On the front end of a wound stator, something must keep the wire off the steel and hold the end turns in place. z = 0 is the end of the stack.

Requirements:
- Stack: bore 25 mm; 12 teeth 3 mm wide at 30° spacing, their wider tips ending at radius 13.5; slot floors at 20.9; slot mouths 1.6 mm.
- Slot liners, 0.35 mm thick and put in before the insulator, stand 2.5 mm out of every slot, against the slot's sides.
- Coils of 0.46 mm wire lie between radius 14.2 and 20 and build up to z 6.1. A needle lays them under tension.
- Rotor, 24 mm across, passes through the bore.
- Free room: 46 mm diameter, up to z 7.5. On its way into the housing the insulator passes a pin whose end comes within 22.6 mm of the axis.
- 460 V winding whose cut-out trips at 140 °C; the winding is potted afterwards.
- 6,000 a year.

It has to stay stiff beside a 140 °C winding and be thin-walled, so I mould it in PPS with 40 % glass.

The base is a ring 2.5 mm thick with the same slots as the stack, so the liners stand inside it and steel and wire never face each other at the slot's end. On each tooth a crown rises to 3.3 mm. Its 0.8 mm rounded back lets the wire bend without a sharp corner. If the crown were only as wide as the tooth, the liners would stand 0.35 mm proud of it on each side and a taut first turn would bend on their cut edge. So the crown is 3.7 mm wide, level with the liners' faces, and reaches over their ends from z 2.6 up, 0.1 mm clear of them. The mould forms these undersides from below, through the slots.

Two fences hold the turns. Toward the bore, a guard 4.8 mm wide on each tooth stands to z 5 and keeps wire away from the rotor. Outside, a continuous wall 1.1 mm thick goes up to z 7, above the highest turn, with 1° of draft on both faces. The ring's 25.1 mm bore stays just behind the steel, and 44.8 mm outside clears the housing by 0.6 mm all round and the pin by 0.2 mm.

CAD program (build123d, mm):

```python
"""End insulator."""

from math import cos, hypot, radians, sin, tan
from build123d import *

SLOTS = 12
STATOR_BORE = 25
SLOT_ANGLE = 360 / SLOTS
TOOTH_W, TOOTH_TIP_R, SLOT_FLOOR_R, SLOT_MOUTH, SLOT_FILLET = 3, 13.5, 20.9, 1.6, 0.5
LINER_T, LINER_CUFF = 0.35, 2.5
CAP_OD, CAP_ID, CAP_WALL_T, CAP_H, CAP_GUARD_W, CAP_GUARD_H = 44.8, 25.1, 1.1, 7, 4.8, 2.5
CROWN_R = 0.8  # the rounded back of each tooth, above the liners' ends, that the wire bends over
CROWN_FROM = 2.6  # underside of the crowns where they reach over the liners


def slope(angle):
    return tan(radians(angle))


def revolved(outline, mode=Mode.ADD, plane=Plane.XZ, axis=Axis.Z):
    """Adds or cuts the body of revolution of an (r, z) outline."""
    with BuildSketch(plane) as section:
        Polygon(*outline, align=None)
    return revolve(section.sketch, axis, mode=mode)


def slot_outline():
    """One slot, about the x axis: (x, y, fillet) from its mouth round by the floor and back."""
    half = SLOT_ANGLE / 2
    beside_tooth = lambda r, off: (r * cos(radians(half)) + off * sin(radians(half)), r * sin(radians(half)) - off * cos(radians(half)))
    tip = beside_tooth(TOOTH_TIP_R, TOOTH_W / 2)
    floor = (SLOT_FLOOR_R, tip[1] + (SLOT_FLOOR_R - tip[0]) * slope(half))
    mouth = (tip[0] + (tip[1] - SLOT_MOUTH / 2) * slope(half), SLOT_MOUTH / 2)
    side = [(STATOR_BORE / 2 - 1, SLOT_MOUTH / 2, 0), (*mouth, 0), (*tip, SLOT_FILLET), (*floor, SLOT_FILLET)]
    return [(x, -y, r) for x, y, r in side] + side[::-1]


def slot_sketch():
    corners = slot_outline()
    with BuildSketch() as slot:
        Polygon(*[c[:2] for c in corners], align=None)
        fillet([v for v in slot.vertices() if any(r and hypot(v.X - x, v.Y - y) < 0.01 for x, y, r in corners)], SLOT_FILLET)
    return slot.sketch


def slotted_ring(outside, inside):
    slot = slot_sketch()
    with BuildSketch() as ring:
        Circle(outside / 2)
        Circle(inside / 2, mode=Mode.SUBTRACT)
        with PolarLocations(0, SLOTS, SLOT_ANGLE / 2):
            add(slot, mode=Mode.SUBTRACT)
    return ring.sketch


def insulator_teeth():
    """A ring as high as the liners stand out, and on each tooth a crown and a guard."""
    with BuildPart(mode=Mode.PRIVATE) as crown:
        with BuildSketch(Plane.YZ.offset(TOOTH_TIP_R)):
            RectangleRounded(TOOTH_W + 2 * LINER_T, LINER_CUFF + CROWN_R, CROWN_R, align=(Align.CENTER, Align.MIN))
        extrude(amount=CAP_OD / 2 - CAP_WALL_T / 2 - TOOTH_TIP_R)
    with BuildPart() as teeth:
        extrude(slotted_ring(CAP_OD, CAP_ID), LINER_CUFF)
        with PolarLocations(0, SLOTS):
            add(crown.part)
        # the slots stay open for the liners, up to the crowns' undersides
        slot = slot_sketch()
        with BuildSketch():
            with PolarLocations(0, SLOTS, SLOT_ANGLE / 2):
                add(slot)
        extrude(amount=CROWN_FROM, mode=Mode.SUBTRACT)
        # the guards keep the end turns out of the bore
        with BuildSketch(Plane.XY.offset(LINER_CUFF)):
            with PolarLocations((CAP_ID / 2 + TOOTH_TIP_R) / 2, SLOTS):
                Rectangle(TOOTH_TIP_R - CAP_ID / 2, CAP_GUARD_W)
        extrude(amount=CAP_GUARD_H)
    return teeth.part


outer, inner, lean = CAP_OD / 2, CAP_OD / 2 - CAP_WALL_T, (CAP_H - LINER_CUFF) * slope(1)
with BuildPart() as insulator:
    add(insulator_teeth())
    revolved([(inner, LINER_CUFF), (outer, LINER_CUFF), (outer - lean, CAP_H), (inner + lean, CAP_H)])

result = insulator.part
```
